A palletizing arm's hollow cast link has a round opening at its shoulder end, 190 mm across, through which fourteen large screws are tightened; it needs a removable closure against block dust and splashed water. The closure sits on a flat machined seat, 222 mm across and concentric with the opening, which has six M5 threads, 9 mm deep, equally spaced on a 205 mm circle. It carries no load, the screw heads inside stay well below the seat, and 200 are needed a year.

Nothing loads this piece, so a flat disc is enough. I cut it by laser from 3 mm DC01 sheet and powder coat it; there is no bend and no tool to pay for.

The disc is 218 mm across. It laps the 190 mm opening by 14 mm all round and keeps 2 mm of play to the edge of the 222 mm seat, so a coated edge still drops in. Six 5.5 mm holes on the 205 mm circle take M5 screws. They leave 3.75 mm of metal to the rim and lie 4.75 mm outside the opening. Neighbouring screws are 102.5 mm apart, a span over which 3 mm sheet stays flat on its seat. A 10 mm screw passes the sheet and has 7 mm left for the thread.

CAD program (CadQuery, mm):

```python
"""Shoulder cover."""

import cadquery as cq

CLEAR = {3: 3.4, 4: 4.5, 5: 5.5, 6: 6.6, 8: 9, 10: 11, 12: 13.5, 16: 17.5}
FOOT_OPENING = 190
COVER_LAP = 15
COVER_T = 3

opening = FOOT_OPENING

cover = (
    cq.Workplane("XY")
    .circle(opening / 2 + COVER_LAP - 1)
    .polarArray((opening + COVER_LAP) / 2, 0, 360, 6)
    .circle(CLEAR[5] / 2)
    .extrude(COVER_T)
)

result = cover
```
